- A stone saw's bridge runs on rails along the tops of two side beams, under pleated covers. This piece stands along a beam's flank and catches the slurry that runs off the cover.
- Datum: the centre line of the beam's top. The beam is 200 wide and 200 high, and the piece is welded to its side.
- The cover's lower edge is 117 from the centre line and 27 above the beam's top, and it moves along the beam.
- A sheet-metal cap ahead of the piece has its outer side 132 from the centre line; the two should look continuous.
- Length: from 2 behind the cap to the next section, 2,428 further on.
- The upper edge takes a clip-on plastic trim, 5 wide, that stands 3 above it.
- No load but water, stone dust and knocks.
- Each beam has one on both flanks: 480 a year.

Nothing here carries load, so this is a sheet job: 2 mm DC01, cut and given a single bend, then painted with the base after welding.

The upright face has its outer side at 132, in line with the cap. Its inner side is then at 130, which leaves 13 mm beside the moving cover for slurry to fall through, or 11.5 mm at the trim. The top edge stops 21 above the beam. With the trim on, that makes 24, and the cover passes 3 mm higher.

Below, the sheet turns inward at about 54 degrees to the horizontal and meets the beam's side 175 below its top. That slope closes the channel, and it brings the edge to the beam for welding without a separate bracket.

The section is constant but for two drain notches, which sit alike at both ends, so the same piece turned end for end fits the other flank. I make it 2,427.5 long, which leaves a 0.5 mm joint to the next section.

The notches are there because the channel lies level. Without them, slurry could leave only by the 2 mm gap at the cap and the 0.5 mm joint, which stone dust can block. The water would then back up onto the beam's top, toward the rails, because the outer wall stands 21 higher. The notches are in the lower edge, 40 long and 20 deep, each centred 100 from an end and left unwelded. Each opens about 12 mm beside the beam.

The part in CadQuery (millimetres):

```python
"""Long trough."""

import math

import cadquery as cq

SHEET = 2
LEG = 200
BEAM_Y = (-240, 3160)
CAP_HALF = 132
TROUGH_TOP, TROUGH_KNEE, TROUGH_HEEL, TROUGH_START, TROUGH_SEAM = 21, -133, -175, -228, 2200
TROUGH_LENGTHS = (TROUGH_SEAM - TROUGH_START, BEAM_Y[1] - TROUGH_SEAM)
DRAIN_LENGTH, DRAIN_DEPTH, DRAIN_END = 40, 20, 100  # notches in the lower edge, left unwelded; the last is from the piece's end to a notch's middle

length = TROUGH_LENGTHS[0]
heel, knee = cq.Vector(LEG / 2 + 0.82, 0, TROUGH_HEEL), cq.Vector(CAP_HALF - 1, 0, TROUGH_KNEE)
slope = cq.Plane(origin=heel, xDir=knee - heel, normal=(knee - heel).cross(cq.Vector(0, 1, 0)))  # x runs up the sheet from its lower edge
drain_y = (length - 0.5) / 2 - DRAIN_END

# heel, knee and top lie on the sheet's mid-plane, the inside radius is its thickness
bend = math.atan2(knee.x - heel.x, knee.z - heel.z)
half = SHEET / 2
heel_dx, heel_dz = half * math.cos(bend), half * math.sin(bend)
knee_dz = half * math.tan(bend / 2)

side = (
    cq.Workplane("XZ")
    .polyline([
        (heel.x + heel_dx, heel.z - heel_dz),
        (knee.x + half, knee.z - knee_dz),
        (knee.x + half, TROUGH_TOP),
        (knee.x - half, TROUGH_TOP),
        (knee.x - half, knee.z + knee_dz),
        (heel.x - heel_dx, heel.z + heel_dz),
    ])
    .close()
    .extrude((length - 0.5) / 2, both=True)
    .edges(cq.selectors.NearestToPointSelector((knee.x - half, 0, knee.z + knee_dz)))
    .fillet(SHEET)
    .edges(cq.selectors.NearestToPointSelector((knee.x + half, 0, knee.z - knee_dz)))
    .fillet(2 * SHEET)
)

drains = (
    cq.Workplane(slope)
    .pushPoints([(0, -drain_y), (0, drain_y)])
    .box(2 * DRAIN_DEPTH, DRAIN_LENGTH, 2 * SHEET)
)

result = side.cut(drains)
```
